Needed: 2,400 pins a year, on which the folding blades of a drone's propellers swing.

- Each pin stands between an aluminium hub and a clamp plate, 13.7 mm apart. Both have a seat of 8 mm (H7), 2 mm deep, with a 0.3 mm lead-in.
- An M4 screw passes through the clamp plate and the pin into the hub. It should clamp the pin so that it can't turn or rattle.
- The blade turns on it with a PTFE-lined bush, 8 mm bore and 10 mm long, centred 6.25 mm above the hub's face.
- The blade pulls sideways with up to 2.1 kN.
- It swings by hand about 100° each way, and by small angles in flight.
- Dust and dew; the bush runs dry.

The pull bends the pin between its two seats. With the load spread over the bush and supports 15.7 mm apart, the moment is about 5.6 N m. A tube of 8 mm with a hole for the M4 screw has a section modulus of 46 mm³, so the stress is about 120 MPa. Shear is 2,100 / (2 × 36) = 29 MPa. Steel 42CrMo4 bears this with a wide margin.

The dry bush needs a smooth, round partner, so the pin is turned from bar and its outside ground to 7.98 mm. That slides into both seats and runs freely in the bush. A blackened surface slows rust.

The length is 13.7 + 2 × 2 = 17.7 mm, from floor to floor of the seats, so that the screw clamps the pin by its ends. The bore is 4.2 mm. Chamfers of 0.3 mm guide it in. They leave 1.4 mm of contact in each seat, or about 100 MPa at the hub, which a strong aluminium alloy stands.

The part in OpenSCAD (millimetres):

```openscad
// Pivot pin. The pivot screw passes through it and clamps it between the floors of both seats. Its lower end is z = 0, 2 mm below the hub's face.

$fn = 96;

M4_HOLE = 4.2;
EDGE = 0.3;
LUG_T = 12;
PIN_D = 7.98;
PIN_SINK = 2;
WASHER_T = 0.25;
RUBBER = [8.4, 16, 1.5];
SQUEEZE = 0.3;
BLOCK_H = 2 * WASHER_T + LUG_T + RUBBER[2] - SQUEEZE;
PIN_L = BLOCK_H + 2 * PIN_SINK;

module ring(bore, outside, length, edge) {
    r = bore / 2;
    big = outside / 2;
    rotate_extrude()
        polygon([
            [r + edge, 0],
            [big - edge, 0],
            [big, edge],
            [big, length - edge],
            [big - edge, length],
            [r + edge, length],
            [r, length - edge],
            [r, edge]
        ]);
}

ring(bore = M4_HOLE, outside = PIN_D, length = PIN_L, edge = EDGE);
```
